- Covers the front and sides of a pipetting robot's table. Users lift the table by it, with under 20 N.
- Datum: centre of the slider's carriage, on the table's underside; sizes ahead and up.
- Table with arms: 133 wide, front edge 45 ahead. M3 threads in the underside at ±52 sideways, ±25 ahead.
- Floor plate under the table: 84 wide, 2 thick, from 45 ahead to 50 behind.
- Brake handle: 96 wide, 9.5 to 18.5 up. Tip handle: 64.4 wide, −1.9 to 8.1 up. Both move fore and aft through the front.
- Slider overhead: moves sideways, underside 25.5 up, front edge 57 ahead; its finger pads hang down to 22.
- Slider's rail: 15 wide, across the centre, underside 15.5 up.
- Buffers on the arms: from 15.9 up, 20 behind.
- Housing part of a mains-powered instrument (IEC 61010-1); spills, 70% ethanol.
- 400 a year.

At 400 a year an aluminium mould pays for a visible part with this many steps, and flame-retardant PC-ABS suits a mains instrument's housing. The front wall is 3 mm, the sides and floor 2.5 mm, with 0.5° of draft.

- **Floor:** two strips lie against the table's underside, so a lifting hand pushes on the table itself. Between them the floor is open, 1 mm clear of the floor plate at each side.
- **Front opening:** one stepped opening serves both handles, 99 mm wide above and 67 mm below. That leaves 1.5 and 1.3 mm at their sides. It faces forward while the cover leaves the mould vertically, so it needs a slide in the tool.
- **Wall heights:** the front wall stands 9 mm ahead of the slider and can reach up to its underside. The sides stop 4 mm below the finger pads, and from the rail backward they drop to 14 mm. This passes 1.5 mm under the rail and also clears the buffers.

CAD program (build123d, mm):

```python
"""Table cover.

The brief's datum is at x = 0, y = AXIS_Y, z = TABLE_Z here; ahead is -y and up is +z.
"""

from build123d import *

SIDES = (-1, 1)
CUT = Mode.SUBTRACT
CLEARANCE = {3: 3.4, 4: 4.5, 5: 5.5}
COUNTERBORE = {3: 6.5, 4: 8}
HALF = 93
WALL, DRAFT = 3, 0.5
AXIS_Y = -58
TABLE_Z = 64.5
TABLE_Y = (-103, -8)
APRON_X, APRON_Y, APRON_Z = 70.5, -127, 62
SLIDER_Z = 90


def four(place, x, y):
    return [place * Pos(a * x, b * y) for a in SIDES for b in SIDES]


FLIP = Rot(180, 0, 0)
FLOOR_SCREWS, APRON_SCREWS = (four(Pos(0, AXIS_Y, TABLE_Z) * FLIP, x, 25) for x in (36.5, 52))


def block(x, y, z, r=0, mode=Mode.ADD, taper=0):
    """A block between limits (one number: to both sides), its upright edges rounded."""
    (x0, x1), (y0, y1), (z0, z1) = (sorted(v) if isinstance(v, tuple) else (-v, v) for v in (x, y, z))
    with BuildSketch(Plane.XY.offset(z0)) as plan:
        with Locations(((x0 + x1) / 2, (y0 + y1) / 2)):
            RectangleRounded(x1 - x0, y1 - y0, r) if r else Rectangle(x1 - x0, y1 - y0)
    extrude(plan.sketch, z1 - z0, taper=taper, mode=mode)


def rod(d, low, high, places=(Pos(),), mode=Mode.ADD):
    with Locations(*[p * Pos(0, 0, (low + high) / 2) for p in places]):
        Cylinder(d / 2, high - low, mode=mode)


def drill(places, d, low, high):
    rod(d, low, high, places, CUT)


def clear(places, d, grip, through=0):
    """Clearance holes, counterbored from the grip to the outer face."""
    drill(places, CLEARANCE[d], 0, grip)
    if through:
        drill(places, COUNTERBORE[d], grip, through)


def outline(*corners):
    """A polygon in the open sketch; a third number rounds that corner."""
    with BuildSketch() as shape:
        Polygon(*[c[:2] for c in corners], align=None)
        for u, v, r in (c for c in corners if len(c) == 3):
            fillet(shape.vertices().sort_by_distance((u, v, 0))[0], r)
    add(shape.sketch)


def symmetric(*corners):
    """The same from its right half."""
    outline(*corners, *[(-c[0], *c[1:]) for c in reversed(corners)])


def apron_body():
    with BuildPart() as body:
        block(APRON_X, (APRON_Y, -15), (APRON_Z, SLIDER_Z), taper=-DRAFT)
        fillet(body.edges().filter_by(Axis.Y).group_by(Axis.Z)[0], 3)
    return body.part


def handle_opening():
    with BuildPart() as opening:
        with BuildSketch(Plane.XZ.offset(-APRON_Y - WALL)):
            symmetric((33.5, APRON_Z), (33.5, 73), (49.5, 73, 1.5), (49.5, 84, 1.5))
        extrude(amount=40)
    return opening.part


wall = TABLE_Z - APRON_Z
with BuildPart() as cover:
    add(apron_body())
    fillet(cover.edges().filter_by(Axis.Y).group_by(Axis.Z)[-1], 3)
    block(APRON_X - wall, (APRON_Y + WALL, 0), (TABLE_Z, SLIDER_Z), mode=CUT, taper=-DRAFT)
    block(HALF, (APRON_Y + WALL - 0.2, 0), (82.5, SLIDER_Z), mode=CUT, taper=-DRAFT)
    block(HALF, (AXIS_Y - 9, 0), (78.5, SLIDER_Z), mode=CUT, taper=-DRAFT)  # for the cross rail
    block(43, (TABLE_Y[0] - 1, 0), (APRON_Z, TABLE_Z), 2, CUT)
    block(33.5, (APRON_Y - 1, 0), (APRON_Z, TABLE_Z), mode=CUT)
    add(handle_opening(), mode=CUT)
    clear(APRON_SCREWS, 3, wall)

result = cover.part
```
